This plate carries the two brush motors of a scrubbing robot and the rubber skirt round them. It is lifted 30 mm by a bracket on its middle and runs in detergent water. 300 a year.

Datum: robot's middle, y to the rear, z from the floor.

- Motors stand on z = 54 at (±105, -168): 28 mm boss, four M5 on a 50 mm circle. Hubs below reach z = 48.
- Water nipples, 9 mm, 46 mm ahead of each motor.
- Lift bracket, welded on: x ±34, y -215 to -183.
- Front castor and mount: radius 51 about (0, -280), fixed to the frame.
- Tyres: outboard of x = 219, behind y = -81.
- Skirt, 3 mm thick, nose at y = -345. Its outer face is held at z = 32 at (±109, -338), (±258, -213) and (±271, -125), facing 7°, 73° and 87° from ahead. It must rise 10 mm freely.

The whole deck weighs 70 N.

Detergent and splash call for stainless 304. With half the 70 N out at each motor, the narrowest section beside the lift bracket is 128 mm wide: 35 × 71 / (128 × 2²/6) = 29 MPa, so 2 mm sheet is enough and fits above the hubs.

The skirt needs six holding points that let it slide. Six tabs, 20 mm wide, are bent down from the rim, each with an upright slot 6.5 mm wide and 16 mm long. A 6 mm bush in it can rise 10 mm, so the skirt loads the floor only with its own weight. The tabs come from the same blank and need no welding.

The castor's cut-out has a radius of 54 mm, 3 mm clear. It is open to the front, because a closed one would leave a strip of only about 2.5 mm at the nose. Behind y = -92 the plate narrows to x = 205 and less, inside the tyres.

The part in build123d (millimetres):

```python
"""Deck plate. The skirt hangs on bushes in the slots of its tabs, and meets the floor with only its own weight."""

import math
from build123d import *

Z = Vector(0, 0, 1)
SIDES = (1, -1)  # left, right
FOOT = (Align.CENTER, Align.CENTER, Align.MIN)
CLEAR = {3: 3.4, 4: 4.5, 5: 5.5, 6: 6.6, 8: 9}  # ISO 273 medium
CASTORS = [(0, -280), (125, 140), (-125, 140)]
OVERRUN = 10
BRUSH_X = 105
BRUSH_Y = -168
DECK_Z = 54
DECK_T = 2
DECK_REAR = -70
MOTOR_PCD = 50
NOZZLE_R = 46
SKIRT_NOSE = -345
SKIRT_T = 3
SKIRT_SCREW_Z = 32
SKIRT_FLOAT, SKIRT_BUSH, SKIRT_PLAY = OVERRUN, (4.2, 6, 4, 10), 0.5  # it rises in the deck's slots as the brushes wear; bore, diameter, length, flange
SKIRT_PATH = [(795, 7, 24), (160, 66, 24), (185, 14, 64)]  # from the middle: outer radius, turn, straight after it
TAB_W = 20


def at(point, up=Z, across=None):
    """A place whose z axis points along up."""
    return Location(Plane(point, x_dir=across, z_dir=up))


def outline(points, radius=0):
    """A face through corners (u, v) or (u, v, radius)."""
    face = Face(Wire.make_polygon([p[:2] for p in points]))
    for p in points:
        if r := p[2] if len(p) > 2 else radius:
            face = face.fillet_2d(r, [face.vertices().sort_by_distance((*p[:2], 0))[0]])
    return face if face.normal_at().Z > 0 else -face


def prism(plane, shape, start, end):
    """The flat shape, drawn on plane, from one height above it to another."""
    return Solid.extrude((plane.offset(start) * shape).face(), plane.z_dir * (end - start))


def holes(d, points, along, depth):
    """Holes from these points, along a direction."""
    with Locations(*[at(p, along) for p in points]):
        Cylinder(d / 2, depth, align=FOOT, mode=Mode.SUBTRACT)


def slot(a, b, width):
    a, b = Vector(a), Vector(b)
    with BuildSketch() as shape:
        with Locations((a + b) / 2):
            SlotCenterToCenter((b - a).length, width, rotation=math.degrees(math.atan2(b.Y - a.Y, b.X - a.X)))
    return shape.face()


def fold(edge, outward, toward, width, t, angle=90):
    """A bend of inner radius t from the middle of an edge on the sheet's inner face. Gives the plane of the leg's inner face, y along the leg."""
    edge, outward, toward = Vector(edge), Vector(outward), Vector(toward)
    along = outward.cross(toward)
    axis = Axis(edge + toward * t, along)
    add(Solid.revolve(Face(Wire.make_polygon([edge + along * (u * width / 2) - toward * (v * t) for u, v in ((-1, 0), (1, 0), (1, 1), (-1, 1))])), angle, axis))
    normal = toward.rotate(Axis((0, 0, 0), along), angle)
    return Plane(axis.position - normal * t, x_dir=along, z_dir=normal)


def leg(plane, width, length, t, radius=0):
    """A straight leg after a bend. Gives the middle of its far edge on the inner face."""
    add(prism(plane, outline([(-width / 2, 0, 0), (width / 2, 0, 0), (width / 2, length, radius), (-width / 2, length, radius)]), -t, 0))
    return plane.origin + plane.y_dir * length


def circle(centre, pcd, count, start=45):
    return [(centre[0] + pcd / 2 * math.cos(math.radians(start + 360 * k / count)), centre[1] + pcd / 2 * math.sin(math.radians(start + 360 * k / count))) for k in range(count)]


def skirt_run(inward):
    """The skirt's line, so far inside its outer face, from the middle to the left end: each arc's start, middle and end, then the end of the straight and its outward normal."""
    point, angle, steps = Vector(0, SKIRT_NOSE + inward), 0, []
    normal = lambda a: Vector(math.sin(math.radians(a)), -math.cos(math.radians(a)))
    for radius, turn, straight in SKIRT_PATH:
        centre = point - normal(angle) * (radius - inward)
        middle, end = (centre + normal(angle + turn * f) * (radius - inward) for f in (0.5, 1))
        angle += turn
        steps.append((point, middle, end, end + normal(angle + 90) * straight, normal(angle)))
        point = steps[-1][3]
    return steps


def skirt_edges(inward):
    return [edge for start, middle, end, far, _ in skirt_run(inward) for edge in (Edge.make_three_point_arc(start, middle, end), Edge.make_line(end, far))]


def skirt_tabs(inward):
    """The middle of each tab that guides the skirt, with its outward normal."""
    return [(Vector(s * p.X, p.Y), Vector(s * n.X, n.Y)) for s in SIDES for _, _, end, far, n in skirt_run(inward) for p in [(end + far) / 2]]


t, inward = DECK_T, SKIRT_T + 1 + SKIRT_PLAY + 2 * DECK_T
rim = skirt_edges(inward)
end = rim[-1] @ 1
half = Face(Wire([*rim, *Wire.make_polygon([end, (205, end.Y), (175, DECK_REAR), (60, DECK_REAR), (40, -110), (0, -110), rim[0] @ 0], close=False).edges()]))
with BuildPart() as p:
    add([prism(Plane.XY, face, DECK_Z - t, DECK_Z) for face in (half, half.mirror(Plane.YZ))])
    for point, normal in skirt_tabs(inward):
        leg(fold(point + Z * (DECK_Z - t), normal, -Z, TAB_W, t), TAB_W, DECK_Z - 2 * t - SKIRT_SCREW_Z + 9, t, 3)
        way = slot((0, SKIRT_PLAY / 2), (0, SKIRT_FLOAT - SKIRT_PLAY / 2), SKIRT_BUSH[1] + SKIRT_PLAY)
        add(prism(Plane(point + Z * SKIRT_SCREW_Z, x_dir=Z.cross(normal), z_dir=normal), way, 0, 3 * t), mode=Mode.SUBTRACT)
    add(prism(Plane.XY, slot(CASTORS[0], (0, -400), 108), 0, DECK_Z), mode=Mode.SUBTRACT)
    for s in SIDES:
        centre = (s * BRUSH_X, BRUSH_Y)
        for d, places in ((28.2, [centre]), (CLEAR[5], circle(centre, MOTOR_PCD, 4)), (9, [(centre[0], BRUSH_Y - NOZZLE_R)])):
            holes(d, [(x, y, DECK_Z) for x, y in places], -Z, t)

result = p.part
```
